A soft EPDM bumper bar, 416 mm long, is glued to a steel carrier, 404 mm long, and also held to it by a tongue along its lower edge. The tongue is 4 mm thick and 10 mm high. Five M4 button-head screws, 7.6 mm across the head, pass through its middle line at 0, ±90 and ±180 mm from the bar's centre. They enter threads in the 4 mm carrier behind.

Design the piece that spreads their clamping force, so that knocks and scraping do not tear the rubber off the heads. The bar's hollow nose begins directly above the tongue and stands 19 mm further forward than it. Your piece and the screw heads must stay well behind that nose, so that the rubber always touches first. It is in plain view at the front of an indoor vehicle. Quantity: 300 a year.

Screw heads alone would sink into the rubber and leave 80 mm of tongue between them to the glue alone. A continuous strip over the full 416 mm covers all of it, and clamps all but the last 6 mm at each end, which stand out past the carrier.

It is 9 mm high on the 10 mm tongue, so it stays clear of the nose's root and still covers the 7.6 mm heads. The 4.5 mm holes leave 2.25 mm of steel above and below.

Sheet of 2 mm is enough. With the 2.2 mm heads it stands 4.2 mm proud, nearly 15 mm behind the front of the rubber. The outline is a plain rectangle with 1 mm corners, laser-cut from DC01 and powder-coated because it is visible. An M4 × 10 screw passes 2 mm of strip and 4 mm of rubber, which leaves 4 mm for the carrier's thread.

The part in CadQuery (millimetres):

```python
"""Bar strip."""

import cadquery as cq

SKIN = 2
BAR_LENGTH = 416
TONGUE = 10
STRIP_H = TONGUE - 1  # the strip that clamps the bar's tongue
BAR_SCREWS = [(x, 0) for x in range(-180, 181, 90)]
CLEAR = {3: 3.4, 4: 4.5, 5: 5.5, 6: 6.6, 8: 9, 10: 11}

strip = (
    cq.Workplane("XY")
    .rect(BAR_LENGTH, STRIP_H)
    .extrude(SKIN)
    .edges("|Z")
    .fillet(1)
    .faces(">Z")
    .workplane(origin=(0, 0, SKIN))
    .pushPoints(BAR_SCREWS)
    .hole(CLEAR[4])
)

result = strip
```
